The first of seven upright boards that close and brace the back of a tall cabinet fits between the left side and the next board; 120 a year are needed, for rooms between 35 and 65 % humidity. Taking x from the bottom of the side's rebate, which is 12 deep from the rear face and 10 wide, the next board has a rear lip 5.75 thick that starts at x = 139 and becomes full thickness at x = 149. Six horizontal boards in front of it have pilot holes for 4 mm screws at x = 75, at heights 128, 558, 984, 1,264, 1,538 and 1,932 from the floor; the top one's upper face is at 1,944, and a sideways push on the cabinet puts about 9.5 N·m into each crossing.

Each crossing has only one screw, so something else must complete the couple that keeps the case square. The board's left edge is glued into the side's rebate, 75 mm from the screw, and 9.5 N·m over 75 mm is 127 N.

Pine 12 thick fills the rebate flush. The board is sawn 147 wide, rebated on its right edge and drilled. That edge keeps an inner lip, 10 wide and 5.75 thick, which the next board covers by 8 mm. There is 0.5 mm between the lips' faces and 2 mm at their ends. The free width from screw to edge is 72 mm, so 1 % of swelling takes 0.7 mm of that room.

The board ends 10 mm above the floor and level with the top's upper face. Its screw holes are countersunk from the rear.

CAD program (CadQuery, mm):

```python
"""Start board. Here x = 0 is the line of its screws, 75 mm from the bottom of the side's rebate; y = 0 is the rear face, z = 0 the floor."""

import cadquery as cq

HEIGHT = 2000
WIDTH = 1050
SLIDE = 0.5
SIDE_T, BOARD_T, HOUSING = 22, 24, 10
LOW_SHELF_Z, MID_SHELF_Z = 570, 996  # upper faces
BACK_N, BACK_PITCH, BACK_T, BACK_GAP, BACK_Z = 7, 146, 12, 2, 10
BACK_LAP = 10
SILL_Z = 140
CORNICE_H = 80
GAP = 2
BOTTOM_RAIL_W = 80
LOCK_RAIL_W = 170
BAR_W = 24
PANEL_SIGHT, PANE_SIGHT, PANES = 610, 250, 3
LIP_W = 9
CASE_SCREW = (4, 35)
CLEAR = {CASE_SCREW: 4.5}
INNER_W = WIDTH - 2 * SIDE_T
BOARD_L = INNER_W + 2 * HOUSING
BACK_W = BACK_PITCH - BACK_GAP
BACK_EDGE = (BOARD_L - (BACK_N - 1) * BACK_PITCH) / 2  # from an outer board's middle to the side's rebate
BACK_LIP = (BACK_T - SLIDE) / 2
CORNICE_Z = HEIGHT - CORNICE_H
TOP_Z = CORNICE_Z + BOARD_T  # the top is housed behind the cornice
DOOR_Z = SILL_Z + GAP
LIGHT_H = PANE_SIGHT + 2 * LIP_W  # between the lands
LOCK_LAND = (BOTTOM_RAIL_W + PANEL_SIGHT + LIP_W, BOTTOM_RAIL_W + PANEL_SIGHT + LOCK_RAIL_W - LIP_W)
PANE_Z = [LOCK_LAND[1] + LIGHT_H / 2 + i * (PANE_SIGHT + BAR_W) for i in range(PANES)]
BAR_LANDS = [(low + LIGHT_H / 2, high - LIGHT_H / 2) for low, high in zip(PANE_Z, PANE_Z[1:])]
SHELF_Z = [LOW_SHELF_Z, MID_SHELF_Z] + [DOOR_Z + top + LIP_W for _, top in BAR_LANDS]  # two lie behind the bars
BOARD_Z = [SILL_Z, *SHELF_Z, TOP_Z]
BACK_SCREW_Z = [z - BOARD_T / 2 for z in BOARD_Z]

right = BACK_W / 2

result = (
    cq.Workplane("XY", origin=(0, 0, BACK_Z))
    .polyline([
        (-BACK_EDGE, -BACK_T),
        (right, -BACK_T),
        (right, BACK_LIP - BACK_T),
        (right - BACK_LAP, BACK_LIP - BACK_T),
        (right - BACK_LAP, 0),
        (-BACK_EDGE, 0),
    ])
    .close()
    .extrude(TOP_Z - BACK_Z)
    .copyWorkplane(cq.Workplane("ZX"))
    .pushPoints([(z, 0) for z in BACK_SCREW_Z])
    .cskHole(CLEAR[CASE_SCREW], 2 * CASE_SCREW[0], 90)
)
```
